Please design the swivelling fork for a pool robot's castor. The owner sets its angle by hand, up to 8° each way, and it must stay there.

Heights are above the pool floor, distances from the swivel axis. The tray offers a flat table, 32 mm across, at height 32. A tube runs up from it, with a bore of 9 mm that narrows to 8.7, and ends at 45.4. An 8 x 2 mm rubber ring lies on the tube's end and must be squeezed to 1.6 mm under a 12 mm washer with a 2.9 x 9.5 mm screw.

A 4 mm peg hangs from the tray to height 27, 21.4 mm toward the robot's middle. It limits the swing, and its 5.8 mm foot must be kept from falling out. The roller, 27.6 mm across and 12 mm wide at the hub, turns with a 3 x 22 mm pin at height 14.4, 12 mm outward. The bay's radius is 29 mm. Worst load: 30 N on the roller. 100,000 a year, under water.

The fork rubs on the table and the roller's pin turns in it, all wet, so acetal suits it. Two slides in the mould form the cheeks, their hollows and the pin holes.

A fan-shaped plate, 2.5 mm thick, lies against the table. An arc slot, 4.3 mm wide, lets the peg through and meets it at 8° each way. The slot is narrower than the peg's foot, so the plate keeps the peg in. A shallow rim stiffens the fan's inner part.

The 8.6 mm stem ends at height 47, which is 1.6 mm above the tube. The washer seats on the stem, so the ring gets its right squeeze however hard the screw is driven.

The cheeks stand 12.6 mm apart, 0.3 mm clear of the hub on each side. They are 7.5 mm thick at the pin and hollowed from outside to avoid sinks. The 3.24 mm holes let the pin turn, and bear 30 N on about 28 mm², or 1.1 MPa. The plate also has a small 10 x 4 mm window.

The model, in CadQuery:

```python
"""Castor fork."""

import math
import cadquery as cq

DRAFT = 0.6
SLOPE = math.tan(math.radians(DRAFT))
PLAY = 0.3  # between mouldings that pass each other
PILOT = 2.45
CASTOR_SWING = 8
TRAIL = 12
ROLLER_Z = 14.4
FORK_W, FORK_GAP, FAN_R, FAN_END, EYE_R = 28, 12.6, 26.3, 10, 6
PLATE_Z, PLATE_TOP, PEG_R, PEG_D, WINDOW_R = 29.5, 32, 21.4, 4, 13.5
STEM_D = 8.6
STEM_TOP = 47
PIN_D = 3
PIN_RUN = PIN_D + 0.24


def circle_of(radius, angles):
    return [(radius * math.cos(math.radians(a)), radius * math.sin(math.radians(a))) for a in angles]


def post(d, z0, z1):
    """A round boss or core pin, d across at z0, which narrows by the draft toward z1."""
    length = abs(z1 - z0)
    return cq.Workplane(obj=cq.Solid.makeCone(d / 2, d / 2 - length * SLOPE, length, cq.Vector(0, 0, z0), cq.Vector(0, 0, z1 - z0)))


def drafted(points, x, length, draft=DRAFT):
    """A counterclockwise (y, z) outline extruded by length along X from x, narrowing by the draft."""
    lean = abs(length) * math.tan(math.radians(draft))
    tip = []
    for a, b, c in zip(points[-1:] + points[:-1], points, points[1:] + points[:1]):
        m = (cq.Vector(*b) - cq.Vector(*a)).normalized()
        n = (cq.Vector(*c) - cq.Vector(*b)).normalized()
        k = lean / (1 + m.dot(n))
        tip.append((b[0] - k * (m.y + n.y), b[1] + k * (m.x + n.x)))
    rims = [
        cq.Wire.makePolygon([cq.Vector(u, y, z) for y, z in rim], close=True)
        for u, rim in ((x, points), (x + length, tip))
    ]
    return cq.Workplane(obj=cq.Solid.makeLoft(rims, True))


def fan_plan(inset, z):
    side, end, arc_r, corner_r = FORK_W / 2 - inset, FAN_END - inset, FAN_R - inset, 3 - inset
    cx = FORK_W / 2 - 3
    cy = -math.sqrt((FAN_R - 3) ** 2 - cx**2)
    angle = math.atan2(cy, cx)
    mx, my = cx + corner_r * math.cos(angle / 2), cy + corner_r * math.sin(angle / 2)
    tx, ty = arc_r * math.cos(angle), arc_r * math.sin(angle)
    return (
        cq.Workplane("XY", origin=(0, 0, z))
        .moveTo(side, end)
        .lineTo(side, cy)
        .threePointArc((mx, my), (tx, ty))
        .threePointArc((0, -arc_r), (-tx, ty))
        .threePointArc((-mx, my), (-side, cy))
        .lineTo(-side, end)
        .close()
    )


def make_castor_fork():
    cheek, sweep = (FORK_W - FORK_GAP) / 2, CASTOR_SWING - math.degrees(PLAY / 2 / PEG_R)

    # arm, with its inner face leaning by the draft
    arm_x, arm_w = FORK_GAP / 2 - 0.3, cheek + 0.1
    eye = cq.Solid.makeCone(EYE_R, EYE_R - arm_w * SLOPE, arm_w, cq.Vector(arm_x, TRAIL, ROLLER_Z), cq.Vector(1, 0, 0))
    inner = cq.Plane(origin=(FORK_GAP / 2, 0, ROLLER_Z), xDir=(0, 1, 0), normal=(1, 0, SLOPE))
    arm = (
        drafted(
            [(-4, PLATE_Z + 1), (TRAIL - 4.6, ROLLER_Z - 3.6), (TRAIL + 5.4, ROLLER_Z + 2.4), (FAN_END - 0.4, PLATE_Z + 1)],
            arm_x,
            arm_w,
        )
        .union(cq.Workplane(obj=eye))
        .intersect(cq.Workplane(inner).rect(100, 100).extrude(20))
    )
    hollow = drafted(
        [(-0.6, PLATE_Z - 0.6), (6.4, ROLLER_Z + 2.6), (8.8, ROLLER_Z + 5.4), (12.6, ROLLER_Z + 6.4), (8.6, PLATE_Z - 0.6)],
        FORK_W / 2 + 0.5,
        1.5 - cheek,
        draft=1,
    )

    # plate with a skirt round the fan
    skirt_z = PLATE_Z - 2
    rims = [fan_plan(0, PLATE_TOP).val(), fan_plan((PLATE_TOP - skirt_z) * SLOPE, skirt_z).val()]
    fork = (
        cq.Workplane(obj=cq.Solid.makeLoft(rims, True))
        .cut(fan_plan(1.8, PLATE_Z).extrude(-3))
        .cut(cq.Workplane("XY").box(FORK_W + 2, FAN_END + 4, 3, centered=(True, False, False)).translate((0, -3, PLATE_Z - 3)))
        .union(arm)
        .union(arm.mirror("YZ"))
        .cut(hollow)
        .cut(hollow.mirror("YZ"))
    )

    # peg slot and window
    angles = (270 - sweep, 270, 270 + sweep)
    outer = circle_of(PEG_R + (PEG_D + PLAY) / 2, angles)
    inner = circle_of(PEG_R - (PEG_D + PLAY) / 2, angles)
    slot = (
        cq.Workplane("XY", origin=(0, 0, PLATE_Z))
        .moveTo(*outer[0])
        .threePointArc(outer[1], outer[2])
        .tangentArcPoint(inner[2], relative=False)
        .threePointArc(inner[1], inner[0])
        .tangentArcPoint(outer[0], relative=False)
        .close()
        .extrude(PLATE_TOP - PLATE_Z)  # its ends meet the tray's peg
    )
    window = cq.Workplane("XY", origin=(0, -WINDOW_R, PLATE_Z)).slot2D(10, PEG_D).extrude(PLATE_TOP - PLATE_Z)
    fork = fork.cut(slot).cut(window)

    # stem
    fork = (
        fork.union(post(STEM_D, PLATE_TOP, STEM_TOP))
        .cut(post(PILOT, STEM_TOP, STEM_TOP - 10))
        .cut(post(4.6, PLATE_Z, STEM_TOP - 11.5))
    )

    # roller pin
    fork = fork.cut(cq.Workplane("YZ", origin=(0, TRAIL, ROLLER_Z)).circle(PIN_RUN / 2).extrude(FORK_W / 2 + 1, both=True))
    for side in (-1, 1):
        fork = fork.cut(
            cq.Workplane("YZ", origin=(side * (FORK_W / 2 - 2.5), TRAIL, ROLLER_Z)).circle(4.6 / 2).extrude(side * 2.5)
        )
    return fork


result = make_castor_fork()
```
